An inductive switch must sit beside the stop of a rotary drive and move with it when the stop is reset.

- The drive has two stops, mirror images of each other. One design should serve both: 1,200 a year.
- Each stop has a flat face with one M3 thread. From the swivel axis, with x radial, the thread lies at (33, 20) mm and the switch at (20, 5) mm.
- A raised edge on the stop at x = 38 mm, parallel to y, can be used against turning.
- The switch has an M5x0.5 thread and a lock nut, 7 mm across flats, on each side. It weighs about 6 g.
- A lever sweeps past in front of the stop's flat face, 2 mm from it beyond 30 mm from the axis and 5 mm from it at the switch, so nothing but the switch and its front nut may stand forward of that face.
- The sensing gap is 0.6 mm and must survive knocks from the stop.

Thread and switch lie in one plane, so a flat plate is enough. It is laser-cut from S355 and zinc-plated, with no bends. A flat plate can also be turned over, and the same piece then fits the mirrored stop.

It is 2.5 mm thick, which keeps the switch steady at 20 mm from the screw and gives its two nuts a firm seat. The plate lies wholly behind the stop's face, clear of the lever.

Round the M3 screw is a 9.6 x 10 mm pad with a 3.4 mm hole. Its straight edge lies 0.2 mm from the stop's raised edge, and the hole has as much play round the screw. The plate is pushed against that edge while the screw is tightened, so one screw holds it without letting it turn. Left with the gap open, it could turn by about 3 degrees, which is 1.2 mm at the switch. From there a 9 mm wide arm runs straight to the switch and ends in a half circle. The switch hole is 5.2 mm, with 1.9 mm of metal round it. The gap is set with the two nuts, so the plate needs no slot.

The part in CadQuery (millimetres):

```python
"""Switch bracket."""

from math import atan2, degrees, hypot
import cadquery as cq

PAD_X = 38
SENSOR = (20, 5)
BRACKET_SCREW = (33, 20)
BRACKET_T = 2.5

(x, y), reach = BRACKET_SCREW, PAD_X - BRACKET_SCREW[0] - 0.2
dx, dy = x - SENSOR[0], y - SENSOR[1]

pad = (
    cq.Workplane("XY")
    .center(x, y)
    .rect(2 * reach, 10)
    .extrude(BRACKET_T)
    .edges("|Z")
    .fillet(1.5)
)
arm = (
    cq.Workplane("XY")
    .center((x + SENSOR[0]) / 2, (y + SENSOR[1]) / 2)
    .slot2D(hypot(dx, dy) + 9, 9, degrees(atan2(dy, dx)))
    .extrude(BRACKET_T)
)
screw_hole = cq.Workplane("XY").center(x, y).circle(1.7).extrude(BRACKET_T)
sensor_hole = cq.Workplane("XY").center(*SENSOR).circle(2.6).extrude(BRACKET_T)

bracket = pad.union(arm).cut(screw_hole).cut(sensor_hole)

result = bracket
```
